Please design the shear web for the middle of a car carrier's side truss. Datum is its lower front corner.

It fills the space between the bottom chord's top face, at z = 0, and the top chord's underside, at z = 320, from x = 0 to 4,765, where other webs carry on at both ends. All are aluminium and welded. Deck planks, 50 mm deep with their tops at z = 50, butt against its inner face. Diagonals, 60 mm wide, lie against the outer face, leaning 45° backward and forward in turn; they are centred at 700 mm pitch from x = 260, and the first rises to the rear.

Each side of the trailer carries up to 36 kN of shear here at rest, and twice that in a bump. A 3/4 inch marker lamp in its grommet needs a 19 mm hole at x = 3,410, z = 230. A hand has to pass through at x = 1,970, z = 125. It works outdoors on salted roads. Two a trailer, 120 a year.

A flat 6061-T6 plate, laser-cut, does this job; the outline is a plain rectangle of 4,765 × 320 mm that butts on both chords.

Thickness comes from the shear. With 72 kN in a bump, 5 mm gives 72,000 / (320 × 5) = 45 MPa. Beside a weld I allow 110 MPa in tension, or about 63 in shear, so 5 mm holds and 3 mm, at 75 MPa, would not. The diagonals on the outer face also brace so thin a plate against buckling.

The access hole is 140 mm across, enough for a gloved hand. It takes nearly half the height: the 180 mm left would see 80 MPa if the web were alone there. The hole lies between two diagonals, and neither crosses that spot to help. At 63 MPa the web carries 63 × 180 × 5 = 57 kN, so that spot relies on the chords alone to carry the other 15 kN, and I want it strain-gauged. The lamp hole is 19 mm and sits up in the plate, clear of the planks and of both seams.

The model, in CadQuery:

```python
"""Middle web. x runs back from the trailer's nose and z up from the road: the datum corner is at x = 3970, z = 970."""

import cadquery as cq

KERB_Z = 1120
SILL = [(0, 1420), (1430, 1420), (3810, 970), (8735, 970), (13660, 970)]  # top of the bottom chord
CAP = [(0, 1520), (2690, 1520), (3970, 1290), (7600, 1290), (11265, 1290), (11550, KERB_Z)]  # underside of the top chord
WEB_T = 5
ACCESS_X, ACCESS_Z, ACCESS_D = (5940, 10140), 1095, 140
MARKERS, MARKER_D = [(150, 1495), (7380, 1200), (14200, 950)], 19  # holes for 3/4 inch side marker lamps

x0, z0 = CAP[2][0], SILL[3][1]
x1, z1 = SILL[3][0], CAP[2][1]

result = (
    cq.Workplane("XZ")
    .moveTo((x0 + x1) / 2, (z0 + z1) / 2)
    .rect(x1 - x0, z1 - z0)
    .moveTo(ACCESS_X[0], ACCESS_Z)
    .circle(ACCESS_D / 2)
    .moveTo(*MARKERS[1])
    .circle(MARKER_D / 2)
    .extrude(WEB_T / 2, both=True)
)
```
